For a test chamber's foam-filled door we need the piece that closes its upper edge, and the one that closes its lower edge. That is twelve a year if one design serves both.

Datum: the door's back plane and its centre. Two side plates stand 993.3 mm apart. Their outline runs level at 605 mm from the centre for the first 38 mm from the back plane. It then slopes in to 526 mm at the front, 85 mm from the back plane. Your piece follows that outline, with its outside flush, and is welded to the side plates and to the front sheet. A laminate frame is bonded inside its rear edge.

The lower edge needs an M6 earth screw, 19 mm from the back plane and 440 mm from the middle, toward the hinges. Its thread is in a pad, 24 mm square and 6.35 mm thick, that is welded to the inside of your piece there. The upper edge needs a vent while the foam is poured.

The door weighs 63 kg. Hands touch this edge.

The outline has one corner, so this is a strip with one bend, 993.3 mm long. I use DC01, 1.9 mm thick, with an inside radius of 2.5 mm: it folds without cracking and welds easily. The foam and the side plates give the door its stiffness, so thicker sheet would only add weight to the hinges.

The level part is 38 mm deep and the slope √(47² + 79²) = 92 mm long, which means a bend of 59°.

One 6.6 mm hole does both jobs. It lies 440 mm off the middle and 19 mm from the rear edge. In the lower position it takes the earth screw. Turned over for the upper edge, the same piece has its hole at the latch side, where it lets the air out ahead of the foam.

The long outer edges are broken by 0.4 mm for the hand.

The part in build123d (millimetres):

```python
"""Door rail, drawn in its upper place: x runs from the door's middle toward the hinges, z up from its centre, and the door's back plane lies at y = -390."""

import math
from typing import NamedTuple
from build123d import *

CHAMBER_X = 503
CHAMBER_H = 605
DOOR_Y0, DOOR_Y1, DOOR_BEVEL_Y, DOOR_FACE_H, DOOR_T, STILE_T = -475, -390, -428, 526, 1.9, 6.35
STRAP_X, STRAP_YS = 440, (-360, -409)   # the strap under the lower hinge: on the chamber, on the door
THREAD_PITCH = {3: 0.5, 4: 0.7, 5: 0.8, 6: 1.0, 8: 1.25, 10: 1.5, 12: 1.75, 16: 2.0, 20: 2.5}
TAP_DRILL = {3: 2.5, 4: 3.3, 5: 4.2, 6: 5.0, 8: 6.8, 10: 8.5, 12: 10.2, 16: 14.0, 20: 17.5}
CLEARANCE = {3: 3.4, 4: 4.5, 5: 5.5, 6: 6.6, 8: 9.0, 10: 11.0, 12: 13.5, 16: 17.5}
POINT = 0.18                        # length of a 140 degree drill's point, in diameters
EDGE_BREAK = 0.4
UP = (0, 0, 1)
DOWN = (0, 0, -1)
EAST = (1, 0, 0)
BACK = (0, 1, 0)
CUT = Mode.SUBTRACT


def corners(points):
    """An outline as (start, middle, end) of each corner. A point's third number rounds it, or chamfers it if negative."""
    out = []
    for k, (x, y, *size) in enumerate(points):
        p = Vector(x, y)
        if not size or not size[0]:
            out.append((p, None, p))
            continue
        a, b = ((Vector(*points[i][:2]) - p).normalized() for i in (k - 1, (k + 1) % len(points)))
        half = math.acos(a.dot(b)) / 2
        back = size[0] / math.tan(half) if size[0] > 0 else -size[0]
        middle = p + (a + b).normalized() * size[0] * (1 / math.sin(half) - 1) if size[0] > 0 else None
        out.append((p + a * back, middle, p + b * back))
    return out


def section(points, plane=Plane.XZ):
    """The face inside an outline."""
    edges, bends = [], corners(points)
    for (start, middle, end), (following, _, _) in zip(bends, bends[1:] + bends[:1]):
        if middle is not None:
            edges.append(Edge.make_three_point_arc(start, middle, end))
        edges += [Edge.make_line(a, b) for a, b in ((end if middle is not None else start, end), (end, following)) if (a - b).length > 1e-6]
    return plane * Face(Wire(edges))


def folded(line, t, radius):
    """The outline of sheet that lies to the left of a line and is bent at each of the line's corners."""
    points = [Vector(*p) for p in line]
    ways = [(b - a).normalized() for a, b in zip(points, points[1:])]
    left = [Vector(-w.Y, w.X) for w in ways]
    near, far = [], []
    for k, p in enumerate(points):
        a, b = max(k - 1, 0), min(k, len(ways) - 1)
        turn = ways[a].cross(ways[b]).Z
        q = p + (left[a] + left[b]) * t / (1 + left[a].dot(left[b]))
        near.append((p.X, p.Y, 0 if a == b else radius + t * (turn > 0)))
        far.append((q.X, q.Y, 0 if a == b else radius + t * (turn < 0)))
    return near + far[::-1]


def broken(outline, *cut_edges):
    """The outline of sheet with the corners of these numbers broken."""
    return [(x, y, -EDGE_BREAK if k in cut_edges else size) for k, (x, y, size) in enumerate(outline)]


def prism(points, axis, start, end, mode=Mode.ADD, taper=0):
    """Extrudes an outline along "x" (points are y, z), "y" (x, z) or "z" (x, y)."""
    plane, way = {"x": (Plane.YZ.offset(start), EAST), "y": (Plane.XZ.offset(-start), BACK), "z": (Plane.XY.offset(start), UP)}[axis]
    face = section(points, plane)
    way = Vector(way) * math.copysign(1, end - start)
    extrude(face if face.normal_at().dot(way) > 0 else -face, abs(end - start), taper=taper, mode=mode)


class Holes(NamedTuple):
    """Like holes: where they start, which way they go, and how deep. Threads are drawn at the major diameter."""
    points: list
    along: tuple
    d: float
    depth: float
    pitch: float = 0
    blind: bool = False
    reamed: bool = False
    sunk: bool = False      # the mouth lies open to the hand, and is broken

    @property
    def drill(self):
        return TAP_DRILL[self.d] if self.pitch and self.pitch == THREAD_PITCH.get(self.d) else self.d - self.pitch

    @property
    def drilled(self):
        """Depth at the drill's full diameter."""
        return self.depth + 2 * self.pitch * self.blind


def clear(points, along, size, depth):
    return Holes(points, along, CLEARANCE[size], depth)


def drill(*tables):
    for holes in tables:
        mouth = [(holes.d / 2 + EDGE_BREAK, 0), (holes.d / 2, EDGE_BREAK)] if holes.sunk else [(holes.d / 2, 0)]
        profile = [(0, 0), *mouth, (holes.d / 2, holes.depth)]
        if holes.blind and holes.pitch:
            profile += [(holes.drill / 2, holes.depth), (holes.drill / 2, holes.drilled)]
        profile.append((0, holes.drilled + POINT * holes.drill * holes.blind))
        cutter = Solid.revolve(section(profile), 360, Axis.Z)
        with Locations(*[Plane(p, z_dir=holes.along) for p in holes.points]):
            add(cutter, mode=CUT)


TRAY_BEND = 2.5
DOOR_X = CHAMBER_X - STILE_T
DOOR_EDGE = [(DOOR_Y0, DOOR_FACE_H), (DOOR_BEVEL_Y, CHAMBER_H), (DOOR_Y1, CHAMBER_H)]
edges = (0, len(DOOR_EDGE) - 1)

with BuildPart() as rail:
    prism(broken(folded(DOOR_EDGE[::-1], DOOR_T, TRAY_BEND), *edges), "x", -DOOR_X, DOOR_X)
    drill(clear([(-STRAP_X, STRAP_YS[1], CHAMBER_H)], DOWN, 6, DOOR_T))   # below for the earth screw, above to vent the foam

result = rail.part
```
